- Carries the control board of a laboratory instrument, and lets it drop out through the floor for service.
- Datum: centre of the floor's opening, on the floor's underside. The opening is 180 x 128 mm.
- Floor: M3 threads at (±96, ±50), screwed from below.
- Board: 176 x 124 mm, underside 10 mm above the datum. Its six M3 holes are at (-83, ±57), (83, ±57), (-27.5, -57) and (27.5, 57).
- The bench is 8 mm below the datum; screw heads must stay clear of it.
- A rubber foot, 15 mm across, stands at (120, 58).
- Load: the board alone, and a hand pulling plugs above it.
- Dry, with rare splashes on the bench. 150 a year.

The tray only has to close the opening and hold a light board, so a flat plate does. At 204 x 136 mm it laps the floor by 12 mm at the ends, where the screws are, and by 4 mm along the sides.

I choose 2 mm aluminium 5052, laser-cut and tumbled. It needs no coating against splashes from the bench, and it is soft enough for press-in standoffs. Six 4.2 mm holes take them. Standoffs 12 mm long, flush with the underside, put the board at its height.

The plate takes 2 mm of the 8 mm under the floor. M3 pan heads take another 2.4 mm, so 3.6 mm stays free above the bench. The corners are rounded to 4 mm for the hand that lowers it.

CAD program (FreeCAD, mm):

```python
"""Board tray. It comes out of the floor with the control board, once the plugs above it are pulled.
Its origin is the centre of its underside, 2 mm below the brief's datum."""

import FreeCAD as App
import Part
from FreeCAD import Vector

FRAME = 2
CLEAR = {3: 3.4, 4: 4.5, 6: 6.6}
CLINCH = {3: (4.2, 6.3, 1.5), 4: (5.4, 7.9, 2)}  # shank, body, height
TRAY = (204, 136)
TRAY_HOLES = (192, 100)
MAIN_BOARD_HOLES = [(side * x, side * 57) for side in (-1, 1) for x in (-83, 27.5, 83)]


def grid(size):
    return [(x * size[0] / 2, y * size[1] / 2) for x in (-1, 1) for y in (-1, 1)]


def holes(places, d):
    return [Part.makeCylinder(d / 2, FRAME + 2, Vector(x, y, -1)) for x, y in places]


part = Part.makeBox(TRAY[0], TRAY[1], FRAME, Vector(-TRAY[0] / 2, -TRAY[1] / 2, 0))
corners = [e for e in part.Edges if e.BoundBox.ZLength > FRAME / 2]
part = part.makeFillet(4, corners)
part = part.cut(holes(grid(TRAY_HOLES), CLEAR[3]))
part = part.cut(holes(MAIN_BOARD_HOLES, CLINCH[3][0]))

result = part
Part.show(result)
```
